A robot's wrist body tilts ±140° inside a fork, and this part covers the motor that stands up out of it, in coolant mist. Measured from the tilt axis, the body's top face lies at 40 mm. It is about 101 × 100 mm, has four M4 threads 9 mm deep at ±38 mm both ways, and carries a gasket 0.8 mm thick when squeezed. The motor is 60 mm square, its plugs reach 39 mm from the middle, its top lies at 72 mm and its leads bend up to 86 mm. The fork's cheeks stand 53 mm to either side, and its root sweeps past at 110 mm from the tilt axis. The cap may be knocked by workpieces and is removed for service. We build 1,500 a year.

The roof must clear leads at 86 mm, yet the whole cap has to swing past a wall at 110 mm. I put the outside of the roof at 97.8 mm. A sharp top edge would then sweep 109.5 mm; rounded by 12 mm it sweeps about 106 mm. To the cheeks there are 3 mm on each side.

Knocks rule out thin plastic, so it is an A356 gravity die casting, with a wall of 5.5 mm at the rim and a 5 mm roof. Draft inside and out lets it leave the die. Only the joint face, the holes and the screw seats are machined.

The room inside has 35 mm corner radii against 14 mm outside. That leaves solid corners, which carry the four screws outside the sealed room. The heads bear 15 mm below the top in 8 mm counterbores, where nothing can catch on them. Screws of 50 mm then reach 7 mm into the body.

CAD program (FreeCAD, mm):

```python
"""Motor cap. Its origin lies 0.8 mm above the tilt axis, as the squeezed gasket lifts the cap by that much."""

import math
import FreeCAD as App
import Part
from FreeCAD import Vector

DRAFT = 1.2
CLEARANCE = {3: 3.4, 4: 4.5, 5: 5.5, 6: 6.6, 8: 9, 10: 11, 16: 18}
CAP_HEAD = {3: (5.5, 2.5), 4: (7, 3), 5: (8.5, 4), 6: (10, 5), 8: (13, 6), 10: (16, 8)}  # ISO 4762: head, key
BODY_HALF_X = 49
BODY_HALF_Y = 50
BODY_TOP = 40
CAP_TOP = 97


def outline(half_x, half_y, r, z):
    """A rectangle with rounded corners, centred on the z axis."""
    arcs = []
    for k, (sx, sy) in enumerate([(1, 1), (-1, 1), (-1, -1), (1, -1)]):
        centre = Vector(sx * (half_x - r), sy * (half_y - r), z)
        angles = [math.radians(90 * k + a) for a in (0, 45, 90)]
        arcs.append([centre + Vector(r * math.cos(a), r * math.sin(a), 0) for a in angles])
    edges = []
    for a, b in zip(arcs, arcs[1:] + arcs[:1]):
        edges.append(Part.Arc(*a).toShape())
        edges.append(Part.LineSegment(a[-1], b[0]).toShape())
    return Part.Wire(edges)


def pad(half_x, half_y, r, z, height, edge, draft=DRAFT):
    """A drafted boss that rises from a parting plane, with its top edges rounded."""
    inset = height * math.tan(math.radians(draft))
    top = z + height
    boss = Part.makeLoft([
        outline(half_x, half_y, r, z),
        outline(half_x - inset, half_y - inset, r - inset, top),
    ], True, True)
    top_edges = [e for e in boss.Edges if abs(e.CenterOfMass.z - top) < 0.01]
    return boss.makeFillet(edge, top_edges)


def sunk(points, d, depth, over):
    """Clearance holes whose heads bear at the points, with counterbores above."""
    cuts = []
    for p in points:
        cuts.append(Part.makeCylinder((CAP_HEAD[d][0] + (1 if d < 5 else 1.5)) / 2, over, p))
        cuts.append(Part.makeCylinder(CLEARANCE[d] / 2, depth + 1.5, p - Vector(0, 0, depth + 1)))
    return cuts


CAP_SCREWS = [Vector(x * 38, y * 38, BODY_TOP) for x in (-1, 1) for y in (-1, 1)]
CAP_GRIP = 42

base, height = BODY_TOP - 2, CAP_TOP - BODY_TOP + 2
part = pad(BODY_HALF_X + 1.5, BODY_HALF_Y, 14, base, height, 12)
part = part.cut(pad(45, 44.5, 35, base, height - 5, 8, 1.5))

part = part.cut(Part.makeBox(110, 110, 3, Vector(-55, -55, BODY_TOP - 3)))
for cut in sunk([p + Vector(0, 0, CAP_GRIP) for p in CAP_SCREWS], 4, CAP_GRIP, 16):
    part = part.cut(cut)

result = part.removeSplitter()
Part.show(result)
```
